Carries and turns one front wheel of a sewer rover. Lengths run outward from the shaft's inner end.

- Drive: a 40 mm coupling disc with a tenon 7.95 wide and 5.2 high meets the inner end.
- Two 6004 bearings (20 x 42 x 12) start at 11.4 and 37.4, with a spacer between their inner rings.
- A circlip with 33 mm free bore lies from 9.6 to 11.4, inside a 42 mm housing bore.
- Next come a seal sleeve, 49.4 to 71.4, and a wheel hub, 71.4 to 98.4. Both have 20 mm bores; the hub has a 6 mm keyway. An O-ring in the sleeve's outer end, 69.4 to 71.4, seals on the shaft. Everything from the first ring to the hub must be clamped endwise with 12.5 kN.
- Loads: 50 N m peak; 182 N wheel load at 85.4, and 182 N sideways at the ground, 200 mm below.
- Wet at the outer end. Four a year.

The outer end lives in sewage, so the shaft is stainless 316, turned and then ground. The coupling's driven half is part of it: a 40 mm head with an 8 mm slot, 5.5 deep. That saves a joint inside the housing. Behind the head the shaft drops to 26 mm, which passes the circlip and bears only on the bearing's inner ring.

The bearing seats are ground to 20.01 for a light press. The rest is 19.97, so sleeve and hub slide on. The shaft ends 1 mm inside the hub, and an M8 thread 22 deep lets one screw clamp the whole stack against the shoulder.

The weakest section is the keyway's inner end, where the drilled hole also reaches: 39 N m / 590 mm³ = 66 MPa in bending, plus 52 from the clamp load, so 118 MPa. The peak torque adds 50 N m / 1180 mm³ = 42 MPa of shear. Together that is √(118² + 3 × 42²) = 139 MPa, against about 205 MPa yield.

The part in CadQuery (millimetres):

```python
"""Drive shaft. Its slotted head is the driven half of the coupling."""

import cadquery as cq

TRACK = 376
RIM_DISC_T = 4
PITCH = {3: 0.5, 4: 0.7, 5: 0.8, 6: 1, 8: 1.25}
BEARING_BORE = 20
BEARING_W = 12
KEY_W = 6
KEY_L = 22
KEY_SHAFT = 3.5
HOUSING_Y = 108
BEARING_AT, FRONT_SPACER_L = 6, 14
BEARING_YS = [HOUSING_Y + BEARING_AT + k * (BEARING_W + FRONT_SPACER_L) for k in range(2)]
HUB_L = 27
HUB_PILOT_L = 15
HUB_Y = (TRACK - RIM_DISC_T) / 2 - HUB_L + HUB_PILOT_L
HUB_DRAW = 1
COUPLING_Y, COUPLING_L, COUPLING_D = 68, 30, 40  # Oldham coupling: it takes 1 of offset and 1.5 degrees
JAW_W = 8
JAW_DEPTH = 5.5
DISC_WEB = 4
DISC_FLOAT = 0.3
DISC_Y = COUPLING_Y + COUPLING_L + DISC_FLOAT
SHAFT_Y, SHAFT_END = DISC_Y + DISC_WEB + DISC_FLOAT, HUB_Y + HUB_L - HUB_DRAW
SHAFT_L, SHAFT_D, JOURNAL_D, SHAFT_THREAD, SHAFT_HEAD_L, SHOULDER_D = SHAFT_END - SHAFT_Y, 19.97, 20.01, 22, 9, 26


def turned(*points):
    """Round piece from its half section (radius, z)."""
    return cq.Workplane("XZ").polyline(points).close().revolve(360, (0, 0), (0, 1))


def tap(d, depth):
    """A blind tapped hole down from the origin: the thread, and the core drill two pitches deeper."""
    thread = cq.Workplane("XY").circle(d / 2).extrude(-depth)
    drill = cq.Workplane("XY").circle(core(d) / 2).extrude(-(depth + 2 * PITCH[d]))
    return thread.union(drill)


def core(d):
    return round(d - PITCH[d] + 0.001, 1)


SHAFT_JOURNALS = [(y - SHAFT_Y, y + BEARING_W - SHAFT_Y) for y in BEARING_YS]
SHAFT_NOSE = (1, 2)  # lead-in for bearings and O-ring
SHAFT_HEAD = [(COUPLING_D / 2 - 0.5, 0), (COUPLING_D / 2, 0.5), (COUPLING_D / 2, SHAFT_HEAD_L), (SHOULDER_D / 2, SHAFT_HEAD_L), (SHOULDER_D / 2, SHAFT_JOURNALS[0][0])]


def shaft_skin():
    (a, b), (c, d) = SHAFT_JOURNALS
    r, j, (dr, dz) = SHAFT_D / 2, JOURNAL_D / 2, SHAFT_NOSE
    return [(j, a), (j, b), (r, b), (r, c), (j, c), (j, d), (r, d), (r, SHAFT_L - dz), (r - dr, SHAFT_L)]


def keyseat(end):
    """Keyway on the +x side of a 20 mm shaft, open at the shaft's end."""
    return (
        cq.Workplane("YZ", origin=(BEARING_BORE / 2 - KEY_SHAFT, 0, end))
        .slot2D(2 * KEY_L + KEY_W, KEY_W, 90)
        .extrude(KEY_W)
    )


shaft = (
    turned((0, 0), *SHAFT_HEAD, *shaft_skin(), (0, SHAFT_L))
    .cut(cq.Workplane("XY").box(2 * COUPLING_D, JAW_W, JAW_DEPTH, centered=(True, True, False)))
    .cut(keyseat(SHAFT_L))
    .cut(tap(8, SHAFT_THREAD).translate((0, 0, SHAFT_L)))
)

result = shaft
```
